Sheets of this shape, stacked 76 mm long, carry the alternating flux of a six-pole servo motor at up to 200 Hz. About the common axis, a rotor 41.8 mm across turns inside and drives about 0.8 T across the gap over 50° of each 60° pole. Outside, an aluminium housing bored to 76 mm must grip the stack against 9 N m. Nine coils, each spanning 60°, put one side in each of 18 slots: 84 wires of 0.6 mm, drawn in from the bore, with 0.25 mm of lining and a 0.35 mm closing strip. The stack must be easy to align. Winding heat reaches 155 °C. The motors take 152,000 sheets a year.

At 152,000 a year a progressive die is the obvious tool. It pierces slots and bore and blanks the outside last. M400-50A at 0.5 mm suits 200 Hz.

A 43 mm bore leaves a 0.6 mm running gap. Each tooth collects 7.5 mm of bore, so at 3.6 mm wide it runs at 0.8 × 7.5 / 3.6 = 1.7 T. The yoke, 5.2 mm deep, carries half a pole: 0.8 × 18.8 / 2 / 5.2 = 1.4 T.

Parallel teeth and a round floor give a pear-shaped slot of about 55 mm², 43% of it copper. The 2.2 mm opening lets the wires in and still leaves tooth tips for the closing strip to rest on. The outside is 76.1 mm, for a 0.1 mm shrink fit. Aluminium grows about 11.5 millionths per kelvin more than steel, so at 90 °C the housing has lost 76 × 0.0000115 × 70 = 0.06 mm of that fit, and near 135 °C it would lose it all. The stack therefore goes in with retaining compound rated for at least 155 °C; 9 N m asks only 0.013 MPa of it in shear. A 1 mm radius notch in the rim lines up the stack, and it sits behind a tooth, not behind a slot where the yoke is thinnest.

The model, in FreeCAD:

```python
"""Stator lamination."""

import math
import FreeCAD as App
import Part
from FreeCAD import Vector

STATOR_D, SHRINK, STATOR_BORE = 76, 0.1, 43
LAMINATION_T = 0.5
SLOTS = 18
TOOTH_W = 3.6
SLOT_OPENING = 2.2
SLOT_FROM, SLOT_CENTRE, SHOULDER_R = 22.6, 29.5, 0.25
STACKING_NOTCH_R, STACKING_NOTCH_ANGLE = 1, 40
SLOT_PITCH = 360 / SLOTS
FIRST_SLOT = -SLOT_PITCH / 2
SLOT_R = SLOT_CENTRE * math.sin(math.radians(SLOT_PITCH / 2)) - TOOTH_W / 2  # of its round floor
ORIGIN, Z = Vector(0, 0, 0), Vector(0, 0, 1)


def polar(radius, angle):
    return radius * math.cos(math.radians(angle)), radius * math.sin(math.radians(angle))


STACKING_NOTCH = polar(STATOR_D / 2, STACKING_NOTCH_ANGLE)


def slot_half_width(x):
    """Half the width of a slot that lies along x, between teeth with parallel sides."""
    half = math.radians(SLOT_PITCH / 2)
    return x * math.tan(half) - TOOTH_W / 2 / math.cos(half)


def slot_section(start, start_r):
    """A pear-shaped slot from x = start to its round floor."""
    near = slot_half_width(start)
    x, y = polar(SLOT_R, 90 + SLOT_PITCH / 2)
    upper, lower = Vector(SLOT_CENTRE + x, y, 0), Vector(SLOT_CENTRE + x, -y, 0)
    sides = Part.makePolygon([upper, Vector(start, near, 0), Vector(start, -near, 0), lower])
    floor = Part.Arc(lower, Vector(SLOT_CENTRE + SLOT_R, 0, 0), upper).toShape()
    slot = Part.Face(Part.Wire(sides.Edges + [floor])).extrude(Vector(0, 0, LAMINATION_T))
    corners = [e for e in slot.Edges
               if abs(e.CenterOfMass.x - start) < 1e-4 and abs(e.CenterOfMass.y) > near / 2]
    return slot.makeFillet(start_r, corners)


slot = slot_section(SLOT_FROM, SHOULDER_R)
opening = Part.makeBox(2 * SLOT_OPENING, SLOT_OPENING, LAMINATION_T,
                       Vector(SLOT_FROM - SLOT_OPENING, -SLOT_OPENING / 2, 0))
slot = slot.fuse(opening).removeSplitter()

# The seams of the round faces lie in the notch and in a slot
disc = Part.makeCylinder((STATOR_D + SHRINK) / 2, LAMINATION_T).rotated(ORIGIN, Z, STACKING_NOTCH_ANGLE)
bore = Part.makeCylinder(STATOR_BORE / 2, LAMINATION_T).rotated(ORIGIN, Z, FIRST_SLOT)
notch = Part.makeCylinder(STACKING_NOTCH_R, LAMINATION_T, Vector(*STACKING_NOTCH, 0))
slots = [slot.rotated(ORIGIN, Z, FIRST_SLOT + i * SLOT_PITCH) for i in range(SLOTS)]

result = disc.cut(bore).cut(notch).cut(slots)
Part.show(result)
```
